A hub motor's fixed axle, 16 mm in diameter with a flat 6.5 mm above its centre, has to be held on the outer face of a sweeping robot's 3 mm side plate, where the axle ends flush with that face. The wheel carries 253 N in a plane 47 mm outside the plate, the motor twists the axle with up to 12 N·m either way, and its brake cap begins 21 mm from the plate. Three M5 screws come through the plate, at 21 mm ahead of the axle and 12 mm above and below it, and at 12 mm behind and 15 mm below; the wheel must come off without removing the holder, and 800 holders are made a year.

The axle must be gripped hard and still be released, which calls for a split clamp. It is milled from 6061-T6, 62 × 44 × 20 mm, and stays 1 mm clear of the brake cap.

The bore is 16.02 mm. A 1.5 mm slit runs from it to the rear face, and an M6 screw crosses the slit 24 mm behind the axle. If each half presses with the screw's 8 kN, friction holds 0.15 × 2 × 8,000 × 0.008 = 19 N·m, against 12. An M8 set screw on the axle's flat stops it turning if the clamp loosens.

The pinch screw goes in from below, and its thread is in the upper half. The three M5 screws enter from inside the plate. Their threads run right through the 20 mm, and bore and threads have lead-ins on both faces, so the same clamp serves the left and the right wheel.

The model, in CadQuery:

```python
"""Axle clamp. z is the axle, x points rearward and y up, so that FORE points down here and AFT up.
CLAMP_SCREWS holds distances behind the axle and heights above the floor, which lies AXLE_Z below the axle."""

import cadquery as cq

AXLE_Z = 70

FORE = (0, -1, 0)
AFT = (0, 1, 0)
CLEAR = {3: 3.4, 4: 4.5, 5: 5.5, 6: 6.6, 8: 9}

CLAMP_SCREWS, CLAMP_T, AXLE_D = [(-21, 58), (-21, 82), (12, 55)], 20, 16
CLAMP_YS, CLAMP_HALF, PINCH_Y, SLIT, AXLE_PLAY = (-30, 32), 22, 24, 1.5, 0.02
CLAMP_HOLES = [(y, z - AXLE_Z) for y, z in CLAMP_SCREWS]

# the holes have lead-ins, on both faces
clamp = (
    cq.Workplane("XY")
    .center(sum(CLAMP_YS) / 2, 0)
    .rect(CLAMP_YS[1] - CLAMP_YS[0], 2 * CLAMP_HALF)
    .extrude(CLAMP_T)
    .faces(">Z")
    .workplane(origin=(0, 0, 0))
    .hole(AXLE_D + AXLE_PLAY)
    .edges("%CIRCLE")
    .chamfer(0.5 - AXLE_PLAY / 2)
    .faces(">Z")
    .workplane(origin=(0, 0, 0))
    .pushPoints(CLAMP_HOLES)
    .hole(5)
    .edges(cq.selectors.RadiusNthSelector(0))
    .chamfer(0.5)
    .cut(cq.Workplane("XY").box(CLAMP_YS[1], SLIT, CLAMP_T, centered=(False, True, False)))
)

for x, way, d in ((PINCH_Y, FORE, CLEAR[6]), (PINCH_Y, AFT, 6), (0, AFT, 8)):  # pinch screw, its thread, and the set screw over the axle's flat
    plane = cq.Plane(origin=(x, 0, CLAMP_T / 2), normal=way)
    clamp = clamp.cut(cq.Workplane(plane).circle(d / 2).extrude(CLAMP_HALF))

result = clamp
```
